- Mid-panel rib of a drone's inner wing. It holds the section's shape and steadies two tubes.
- Place: 250 mm from the aircraft's centre. Leading edge y = -145, trailing edge y = 232; section 12% thick, 1.5% camber; skins 1 mm.
- Tubes through it, bonded: 32 mm at y = -30, z = 5; 22 mm at y = 100, z = 4.5 (z from the chord plane).
- Two 3 mm spanwise webs cross it at y = -59.5 and 123.5. Each is slotted from above down to z = 2.9.
- A formed strip fills the first 13 mm behind the leading edge.
- Motor leads, signal leads and an aerial cable pass between the tubes, from y = 14 to 76.
- Loads: about 54 N of lift, and at most 400 N up or down from the rear tube.
- 200 a year, two per aircraft.

A flat rib with many holes suits laser-cut plywood: 3 mm is light, glues well and needs no tool.

The outline lies 1.1 mm inside the wing surface, for skin and glue, and stops at 92% of the chord. The nose is cut back 14 mm to clear the strip. Slots 3.2 mm wide rise from below to z = 3 and meet the webs' slots, so rib and webs locate each other before gluing.

Both tube holes have 0.1 mm of glue all round. The rear tube's 400 N presses 400 / (22 × 3) = 6 MPa on the wood. Only about 3.6 mm remains above and below that hole, so the skin bond there matters.

A 90 × 24 mm window between the tubes passes every cable and leaves 5 to 9 mm above and below. A smaller one, 44 × 16 mm, lightens the front.

The part in CadQuery (millimetres):

```python
"""Inner rib A."""

import math
import cadquery as cq

UPPER, LOWER = 1, -1
BOND = 0.1  # glue line
PLY = 3
ROOT_X = 120
SEAM_X = 583
TIP_X = 1530
PLANFORM = [(ROOT_X, -162, 229), (SEAM_X, -101, 241), (TIP_X, 20, 243)]  # x, leading edge, trailing edge
WING_THICK, WING_CAMBER = 0.12, 0.02
SKIN = 1
TRAILING = 0.7  # half thickness of a trailing edge
INNER_RIBS = (250, 440)
INNER_WEBS = (-59.5, 123.5)
MAIN_TUBE, REAR_TUBE = (-30, 5, 32), (100, 4.5, 22)  # sleeves: y, z, diameter
CUFF_DEEP = 13


def wing_foil(x):
    """Leading edge, trailing edge, thickness and camber of the wing at x."""
    (x0, le0, te0), (x1, le1, te1) = PLANFORM[:2] if x < SEAM_X else PLANFORM[1:]
    t = (x - x0) / (x1 - x0)
    return le0 + (le1 - le0) * t, te0 + (te1 - te0) * t, WING_THICK, WING_CAMBER


def foil_point(foil, face, root, wall=0.0):
    """(y, z) on the upper (face 1) or lower side, at the square root of its chord's share.

    The thickness is that of a four-digit section; the camber line peaks at 0.77 of the camber given, so 0.02 makes 1.5%.
    """
    le, te, thick, camber = foil

    def outside(q):
        s = q * q
        half = 5 * thick * (te - le) * (0.2969 * q - 0.126 * s - 0.3516 * s ** 2 + 0.2843 * s ** 3 - 0.1036 * s ** 4) + TRAILING * s
        return cq.Vector(le + (te - le) * s, 4 * camber * (te - le) * s * (1 - s) * (1 - s / 2) + face * half)

    way = (outside(root + 1e-6) - outside(root)).normalized()
    spot = outside(root) + cq.Vector(way.y, -way.x) * (wall * face)
    return spot.x, spot.y


def foil_z(foil, face, y):
    return foil_point(foil, face, math.sqrt((y - foil[0]) / (foil[1] - foil[0])))[1]


def foil_side(foil, face, wall, end):
    """Points along one side, from the nose to a share of the chord."""
    b = math.sqrt(end)
    return [(foil[0] + wall, 0), *(foil_point(foil, face, b * k / 14, wall) for k in range(1, 15))]


def rib_outline(x, end=0.92):
    """The inside of the wing at the smaller face of a rib, in (y, z)."""
    foil = wing_foil(x + PLY / 2)
    upper, lower = (foil_side(foil, face, SKIN + BOND, end) for face in (UPPER, LOWER))
    return (
        cq.Workplane("YZ")
        .spline(upper, parameters=list(range(15)))
        .spline(lower, parameters=list(range(15)))
        .lineTo(*upper[-1])
        .wire()
    )


def camber_z(x, y):
    return (foil_z(wing_foil(x), UPPER, y) + foil_z(wing_foil(x), LOWER, y)) / 2


def rib(x, tubes, windows, webs):
    """A rib with holes for tubes, windows (y, length, height) and half laps for webs (y, width)."""
    part = rib_outline(x).extrude(PLY / 2, both=True)
    for y, z, d in tubes:
        part = part.moveTo(y, z).circle(d / 2 + BOND).cutBlind(PLY, both=True)
    for y, long, high in windows:
        part = part.moveTo(y, camber_z(x, y)).slot2D(long, high).cutBlind(PLY, both=True)
    for y, wide in webs:
        part = part.moveTo(y, PLY - 20).rect(wide, 40).cutBlind(PLY, both=True)
    # the nose gives way to the leading edge cuff
    return part.moveTo(wing_foil(x)[0], 0).rect(2 * (CUFF_DEEP + 1), 80).cutBlind(PLY, both=True)


tubes = (MAIN_TUBE, REAR_TUBE)
windows = [(-96, 44, 16), (39, 90, 24)]

result = rib(INNER_RIBS[0], tubes, windows, [(y, PLY + 2 * BOND) for y in INNER_WEBS])
```
